This is the running surface of a driven wheel on a rail robot, 40 a year. The wheel's axis is upright; heights are from the hub's underside.

The aluminium hub is 18 mm in diameter up to 11.66, widens at 45° to 34 mm at 19.66, and stays 34 up to 25.5, where a 39.5 mm disc covers it. The rail is anodised aluminium. Its 20 mm round bead runs past with its centre 23 mm from the axis at height 6, and the wheel must bear on it at 45°, rolling at 16 mm radius. Above the bead a flat flank, 36° off the horizontal, leads to a web whose face is 20.5 mm from the axis. Contact force is up to 260 N, with about 35 N of traction. Dust and drips, 5 to 30 °C.

A wheel that must grip a smooth bead under 260 N wants a hard rubber with a lasting bond. Chloroprene of 90 Shore A is pressed and cured directly on the hub, over a bonding primer. The hub serves as the mould's core, so nothing has to be stretched on.

The outside is a 45° cone, parallel to the hub's, with 4 mm of rubber square to the surface. It starts at 11 mm radius, 7 mm along the slope before the contact, so the load never sits on an edge. On the other side the cone turns into the band with an 8 mm radius, which draws the rubber away from the rail's flank; contact there runs at another radius and scrubs. It can't be avoided altogether: the flank begins only 1.6 mm past the middle of the contact, and under load the rubber flattens onto its near part. The radius keeps that strip narrow; look there first for wear.

The band is 40 mm in diameter and 3 mm thick. It passes the web with 0.5 mm to spare and stands just proud of the disc, so if the wheel ever touches the web, rubber touches first.

The model, in CadQuery:

```python
"""Tread. In the hub's coordinates."""

from math import sqrt
import cadquery as cq

WHEEL_D, WHEEL_TOP, WHEEL_BAND = 40, 47, 10
WHEEL_CONE, WHEEL_CROWN = 9, 8
TREAD, CONE_TREAD = 3, 4  # on the band and on the cone, 90 Shore A
SLEEVE_TOP = 20
HUB_D = 18
DISC = 1.5
HUB_H = WHEEL_TOP - DISC - SLEEVE_TOP
HUB_R = WHEEL_D / 2 - TREAD
CONE_R, CONE_Z = WHEEL_D / 2 - WHEEL_CONE, WHEEL_TOP - WHEEL_BAND - WHEEL_CONE - SLEEVE_TOP  # the tread's small end
HUB_CONE_Z = CONE_Z + CONE_TREAD * sqrt(2) - (CONE_R - HUB_D / 2)
HUB_KNEE_Z = HUB_CONE_Z + HUB_R - HUB_D / 2

knee = (WHEEL_D / 2, CONE_Z + WHEEL_CONE)
tread = (
    cq.Workplane("XZ")
    .polyline([(HUB_D / 2, CONE_Z), (CONE_R, CONE_Z), knee, (WHEEL_D / 2, HUB_H), (HUB_R, HUB_H), (HUB_R, HUB_KNEE_Z), (HUB_D / 2, HUB_CONE_Z)])
    .close()
    .revolve(360, (0, 0), (0, 1))
    .edges("%CIRCLE")
    .filter(lambda e: abs(e.Center().z - knee[1]) < 1e-3)
    .fillet(WHEEL_CROWN)
)

result = tread
```
